- Fixes a radio receiver under the roof of a small quadcopter's canopy.
- The roof has a flat seat, 8.6 x 14.6 mm, facing down.
- The receiver is a board in heat-shrink, 10.5 x 17 mm and 1.5 mm thick. Its upper face is flat but not rigidly true, and it has no holes.
- With its plug it weighs just over 1 g. A fall jerks it at about 250 g, so it pulls with 2.6 N.
- Rotor vibration reaches the roof.
- A pilot may need to peel the receiver off and replace it.
- 20,000 a year.

With no holes in the receiver, adhesive is the simplest hold. Double-sided foam tape also takes up the uneven heat-shrink and softens the vibration, which a thin film would not.

I make it 8 x 14 mm, so it keeps 0.3 mm inside the seat's edge all round and sticks over its whole face. That is about 111 mm², and the 2.6 N jerk pulls on it with 2.6 / 111 = 0.023 MPa, a light load for such tape.

A thickness of 1 mm leaves an edge that a blade can get behind when the receiver has to come off. The corners are rounded to 1 mm, because square ones lift first. The shape is flat, so a steel-rule die cuts it from the roll.

The model, in CadQuery:

```python
"""Receiver tape."""

import cadquery as cq

TAPE = (8, 14)
TAPE_T = 1
TAPE_CORNER = 1

# Double-sided foam tape
result = (
    cq.Workplane("XY")
    .rect(*TAPE)
    .extrude(TAPE_T)
    .edges("|Z")
    .fillet(TAPE_CORNER)
)
```
